Behind the window in a delivery robot's cover we need a panel for controls and sensors. Datum: floor at the robot's centre; x sideways, y rearward, z up.

The window is 376 × 153 mm, middle at z 493.5; the cover's inner face there is at y −377, its outer at −380. The cover leans in by 1° towards the top, so at the window's lower edge they are at −378.5 and −381.5. Spacers on both sides end at x ±192.7, with M4 threads at y −364, z 462 and 549.

It carries (x/z):
- stop button, 22 mm, 24 proud: 86/533
- key switch, 19 mm: 126/526
- lamp, 12 mm: −166/505
- speaker, M3 at ±39, ±20 round −105/535
- camera, M4 at ±41/525, cable at 0/540
- depth camera in a housing that stands 34 proud, M3 at ±67, ±10.5 round −13/457; behind its body, 90 × 22, the panel is open at 0/458

Nothing may stand out of the window. The electronics behind need cooling air. Rain blows in. Allow 150 N on the stop button. 400 a year.

Set back to y −338, the panel's face lies about 42 mm behind the cover's outside, so the depth camera's housing, 34 mm proud and the furthest out, stays 8 mm within. It is a shallow tray of 2.28 mm aluminium 5052, laser cut, folded and powder coated.

Sill, lintel and two cheeks are folded forward towards the cover. The face is 385 mm wide, so its side edges hide nearly 5 mm behind the window's. The sill falls 10° towards the front and sends rain back towards the window, and the cheeks reach down past it. It ends 1 mm behind the cover and just under the window's edge, so the water runs down the cover's inside, ahead of the electronics. A sill only as wide as its bend stops 3.5 mm short of each cheek, and rain drips through there. So ahead of the bend it widens to within 1 mm of both cheeks, and after coating, sealant fills this seam and the 6 mm corner relief behind it. The cheeks also take the four M4 screws.

A 150 N push at x 86 bends the panel by 150 × 107 × 279 / 385 = 11.6 N m; the folded sill and lintel, some 38 mm deep, carry that easily.

Two slots of 42 × 12 mm low in the face let air in. Rain would blow through them too, so a bent baffle, 60 mm wide and leaning back 30°, is bonded behind each: air passes over it, and rain runs down it and out again. The baffles are separate pieces of the same sheet, each with a 16 mm foot, a 24 mm leaf and its bend just over the slot's lower edge; the panel's model leaves them out. Holes for speaker, camera and depth camera are sized for clinch nuts, so these come off from the front.

The model, in OpenSCAD:

```openscad
// Front panel.

$fn = 96;

SHEET = 2.28;  // aluminium sheet
SHEET_R = 2.5;  // and its inside bend radius
CLEAR_4 = 4.5;
CLINCH_3 = 4.2;  // self-clinching nuts: shank
CLINCH_4 = 5.4;
WALL_X = 215;
WALL_IN = WALL_X - SHEET;
RECESS_Y = -338;
RECESS_LOW = 424;
RECESS_TOP = 578;
RECESS_LIP = -374;
RECESS_FALL = 10;
RECESS_SPACER = 20;
RECESS_SEAM = 1;  // between the sill and each cheek, filled with sealant after coating
RECESS_X = WALL_IN - RECESS_SPACER;
RECESS_BOLTS = [for (z = [462, 549]) [-364, z]];
FRONT_LAMP = [-166, 505];
SPEAKER = [-105, 535];
FRONT_EYE = [0, 540];
STOP_BUTTON = [86, 533];
KEY_SWITCH = [126, 526];
DEPTH_EYE = [-13, 457];
SPEAKER_BOLTS = [for (x = [-39, 39], z = [-20, 20]) [x, z]];
EYE_BOLTS = [for (x = [-41, 41]) [x, -15]];
VENT_X = 117;
VENT_Z = 467;
VENT_W = 42;
VENT_H = 12;
FRONT_HOOD_BOLTS = [for (x = [-67, 67], z = [-10.5, 10.5]) [x, z]];
FRONT_HOOD_SHIFT = 13;
SIDES = [1, -1];
eps = 0.01;

back = RECESS_Y + SHEET;
corner = SHEET + SHEET_R + 1;
lip = RECESS_LOW - SHEET - (back - RECESS_LIP + 3) * tan(RECESS_FALL);
heel = RECESS_LOW - SHEET - corner * tan(RECESS_FALL);  // the sill's underside just ahead of its bend
reach = RECESS_X - SHEET - RECESS_SEAM;

// Unit normal to the left of the way from a to b.
function left(a, b) = [a[1] - b[1], b[0] - a[0]] / norm(b - a);

// One face of bent sheet, at depth s to the left of the points; all bends turn left.
function face(p, s) = let (last = len(p) - 1) [
    p[0] + s * left(p[0], p[1]),
    for (k = [1 : 1 : last - 1])
        let (
            a = left(p[k - 1], p[k]),
            b = left(p[k], p[k + 1]),
            centre = p[k] + (a + b) * (SHEET + SHEET_R) / (1 + a * b),
            start = atan2(a[1], a[0]),
            turn = acos(a * b),
            steps = ceil($fn * turn / 360)
        )
        for (i = [0 : steps])
            let (w = start + turn * i / steps)
            centre - (SHEET + SHEET_R - s) * [cos(w), sin(w)],
    p[last] + s * left(p[last - 1], p[last])
];

// The section of bent sheet: the points run along one face, the metal lies to their left.
module folded(points) {
    near = face(points, 0);
    far = face(points, SHEET);
    polygon(concat(near, [for (i = [len(far) - 1 : -1 : 0]) far[i]]));
}

module pill(w, h, at = [0, 0]) {
    translate(at)
        hull()
            for (s = SIDES)
                translate([s * (w - h) / 2, 0])
                    circle(d = h);
}

// Extrudes a section drawn in (y, z) along X.
module along_x(start, end) {
    translate([start, 0, 0])
        rotate([90, 0, 90])
            linear_extrude(end - start)
                children();
}

// Cuts a shape drawn in (x, z) through the back sheet.
module through_back() {
    translate([0, back + eps, 0])
        rotate([90, 0, 0])
            linear_extrude(SHEET + 2 * eps)
                children();
}

module holes(d, spots) {
    for (p = spots)
        translate(p)
            circle(d = d);
}

module sheet() {
    along_x(corner - RECESS_X, RECESS_X - corner)
        folded([
            [RECESS_LIP - 3, lip],
            [back, RECESS_LOW - SHEET],
            [back, RECESS_TOP],
            [RECESS_LIP, RECESS_TOP]
        ]);

    translate([0, 0, RECESS_LOW + corner - SHEET])
        linear_extrude(RECESS_TOP - RECESS_LOW - 2 * corner + SHEET)
            folded([
                [RECESS_X, RECESS_LIP],
                [RECESS_X, back],
                [-RECESS_X, back],
                [-RECESS_X, RECESS_LIP]
            ]);

    // ahead of its bend, the sill widens toward the cheeks
    along_x(-reach, reach)
        folded([[RECESS_LIP - 3, lip], [back - corner, heel]]);

    // the cheeks reach down past the sloping sill
    for (x = [RECESS_X - SHEET, -RECESS_X])
        along_x(x, x + SHEET)
            polygon([
                [RECESS_LIP, lip],
                [back - corner, RECESS_LOW - 4],
                [back - corner, RECESS_LOW + corner],
                [RECESS_LIP, RECESS_LOW + corner]
            ]);
}

difference() {
    sheet();

    along_x(-RECESS_X - eps, RECESS_X + eps)
        holes(CLEAR_4, RECESS_BOLTS);

    through_back() {
        holes(12.2, [FRONT_LAMP]);
        holes(22.3, [STOP_BUTTON]);  // IEC 60947-5-1 hole
        holes(19.2, [KEY_SWITCH]);
        holes(14, [SPEAKER, FRONT_EYE]);
        translate(SPEAKER) holes(CLINCH_3, SPEAKER_BOLTS);
        translate(DEPTH_EYE) holes(CLINCH_3, FRONT_HOOD_BOLTS);
        translate(FRONT_EYE) holes(CLINCH_4, EYE_BOLTS);
        pill(96, 28, DEPTH_EYE + [FRONT_HOOD_SHIFT, 1]);
        for (s = SIDES)
            pill(VENT_W, VENT_H, [s * VENT_X, VENT_Z]);
    }
}
```
